A toy robot's wheel is driven through three spur stages. This compound gear takes the motion from the second stage's pinion to the wheel's output gear. Heights are measured along its axis from the case's face under it.
- Turns on a fixed steel pin, 2 mm across.
- Driven by a PA6 pinion: 12 teeth, module 0.5, 20 degrees, profile shift +0.3, from −0.15 to 2.05 mm, 13.05 mm away.
- Drives a PA6 wheel: 40 teeth, same module, shift −0.3, from 2.55 to 4.85 mm, also 13.05 mm away. Below that wheel its axle has a collar 4.9 mm across.
- The lid lies at 5.35 mm.
- Each of these two stages reduces 10:3.
- Peak tooth force at the output wheel 9.7 N; about 830 rpm unloaded.
- Greased, indoors. 200,000 a year.

Both neighbours are PA6, so acetal is the natural partner: it slides well on nylon and on the steel pin. Moulding gives both sets of teeth in one shot.

The ratios and centres call for 40 teeth below and 12 above. Twelve teeth would be undercut without a profile shift of just under 0.3, so the pinion gets +0.3 and the wheel −0.3. The smaller addendum also keeps the wheel's tip at 10.35 mm radius, 0.25 mm clear of the axle's collar.

The wheel is 1.8 mm wide and, in the middle of its end play, lies wholly within the driving pinion's length. The pinion is 3.25 mm long, so it covers the output wheel with some to spare at both ends. At 9.7 N over 2.3 mm of face, with a form factor near 0.3, the tooth root sees about 28 MPa. The 2.1 mm bore runs free on the pin, and the gear has 0.3 mm of end play in all.

CAD program (CadQuery, mm):

```python
"""Second gear. Its axis is z, toward the lid; the case's face under it lies at z = 17.15."""

import math
import cadquery as cq

MODULE = 0.5
SHIFT = 0.3
BACKLASH = 0.06
TEETH = ((10, 36), (12, 40), (12, 40))
LID = (22.5, 23.6)
LEVELS = ((15.5, 17), (17.3, 19.1), (19.7, 22))  # faces of the three stages
GEAR_FLOAT = 0.15
PIN_D = 2


def involute(base, r):
    a = math.acos(min(base / r, 1))
    return math.tan(a) - a


def gear_outline(teeth, shift, z):
    """Involute teeth of 20 degrees, the first one on +x."""
    pitch = MODULE * teeth / 2
    base, root = pitch * math.cos(math.radians(20)), pitch - MODULE * (1.25 - shift)
    tip = pitch + MODULE * (1 + shift)
    thick = MODULE * (math.pi / 2 + 2 * shift * math.tan(math.radians(20))) - BACKLASH / 2
    middle = 0.55 * base + 0.45 * tip

    def point(k, side, r):
        half = thick / 2 / pitch + involute(base, pitch) - involute(base, r)
        a = 2 * math.pi * k / teeth + side * half
        return r * math.cos(a), r * math.sin(a)

    outline = cq.Workplane("XY", origin=(0, 0, z))
    for k in range(teeth):
        foot = point(k, -1, root)
        outline = outline.lineTo(*foot) if k else outline.moveTo(*foot)
        outline = (
            outline.lineTo(*point(k, -1, base))
            .threePointArc(point(k, -1, middle), point(k, -1, tip))
            .lineTo(*point(k, 1, tip))
            .threePointArc(point(k, 1, middle), point(k, 1, base))
            .lineTo(*point(k, 1, root))
        )
    return outline.close()


stages = [(TEETH[1][1], -SHIFT, *LEVELS[1]), (TEETH[2][0], SHIFT, LEVELS[1][1], LID[0] - GEAR_FLOAT)]
bore = PIN_D + 0.1

wheel, pinion = [gear_outline(teeth, shift, start).extrude(end - start) for teeth, shift, start, end in stages]

result = wheel.union(pinion).faces(">Z").workplane(origin=(0, 0, 0)).hole(bore)
```
